Users add liquid through the lid while a wafer spins, with a pipette 7 mm across. The part they pass it through stays in the glass; a knob caps it between uses.

z=0 is the top of the glass, in millimetres. The glass is 4 thick with a 16 hole. Silicone seals, 14 bore, 24 outside and 1.5 thick, lie above and below it and should be squeezed by 0.5 in total, never more, since glass cracks. The lower one also has a sleeve, 16 outside and 3.4 long, which lines the hole and keeps metal off the glass. On top come a washer, 12.2 x 24 x 2, and an M12 x 1 nut, 2 thick, which is tightened with a spanner.

The knob has a blind M12 x 1 thread, 7.5 deep, continuing as an 11 bore to 9 deep. Its closed end must stop at z=14.7, or its skirt presses on the glass. The lid, 3.5 N, is lifted by this knob.

Resist and solvent splash it from below. 150 needed each year.

The glass must be clamped by a fixed amount, whatever the force on the spanner. So the 14 mm shank is 6.5 mm long: 4 mm of glass and 3 mm of silicone, less 0.5 mm of squeeze. The washer then stops on the shank's shoulder, and further tightening loads only metal.

I turn it from 303 stainless, which cuts well and stands up to the solvents. The 8 mm hole gives the pipette 0.5 mm all round, and its upper edge is countersunk to guide the tip.

Under the glass a 24 mm flange, 3 mm thick, backs the lower seal. Two flats, 22 mm apart, let a spanner hold it while the nut is tightened.

Above the shank runs the M12 x 1 thread, shared by nut and knob. The last 4 mm are a plain nose of 10.6 mm, which enters the knob's 11 mm bore and meets its closed end at 14.7 mm. The knob's mouth then stays 0.5 mm above the nut. The wall at the nose is 1.3 mm.

The part in FreeCAD (millimetres):

```python
"""Dispense port. It stays in the glass when the knob is unscrewed, and a pipette goes through it.

Here z=0 is the upper face of the flange, 5.3 below the top of the glass.
"""

import FreeCAD as App
import Part
from FreeCAD import Vector

EDGE_BREAK = 0.3
DISPENSE_HOLE = 8
DISPENSE_THREAD = 12
DISPENSE_L = 20
DISPENSE_FLANGE_D, DISPENSE_FLANGE_T, DISPENSE_FLATS = 24, 3, 22  # a spanner holds it
DISPENSE_SHANK_D, DISPENSE_SHANK_L = 14, 6.5  # the nut draws the washer against its shoulder, which sets the rubber's squeeze
DISPENSE_NOSE_D, DISPENSE_NOSE_L = 10.6, 4  # the knob tightens on its end, clear of the nut

thread_end = DISPENSE_L - DISPENSE_NOSE_L
thread_chamfer = (DISPENSE_THREAD - DISPENSE_NOSE_D) / 2

# half section: radius, height
section = [
    (DISPENSE_HOLE / 2 + EDGE_BREAK, -DISPENSE_FLANGE_T),
    (DISPENSE_FLANGE_D / 2 - EDGE_BREAK, -DISPENSE_FLANGE_T),
    (DISPENSE_FLANGE_D / 2, -DISPENSE_FLANGE_T + EDGE_BREAK),
    (DISPENSE_FLANGE_D / 2, 0),
    (DISPENSE_SHANK_D / 2, 0),
    (DISPENSE_SHANK_D / 2, DISPENSE_SHANK_L),
    (DISPENSE_THREAD / 2, DISPENSE_SHANK_L),
    (DISPENSE_THREAD / 2, thread_end - thread_chamfer),
    (DISPENSE_NOSE_D / 2, thread_end),
    (DISPENSE_NOSE_D / 2, DISPENSE_L),
    (DISPENSE_HOLE / 2 + EDGE_BREAK, DISPENSE_L),
    (DISPENSE_HOLE / 2, DISPENSE_L - EDGE_BREAK),
    (DISPENSE_HOLE / 2, -DISPENSE_FLANGE_T + EDGE_BREAK),
]
points = [Vector(r, 0, z) for r, z in section]
profile = Part.Face(Part.makePolygon(points + points[:1]))
port = profile.revolve(Vector(0, 0, 0), Vector(0, 0, 1), 360)

flats = Part.makeBox(
    2 * DISPENSE_FLANGE_D, DISPENSE_FLATS, 4 * DISPENSE_L,
    Vector(-DISPENSE_FLANGE_D, -DISPENSE_FLATS / 2, -2 * DISPENSE_L),
)
port = port.common(flats)

result = port
Part.show(result)
```
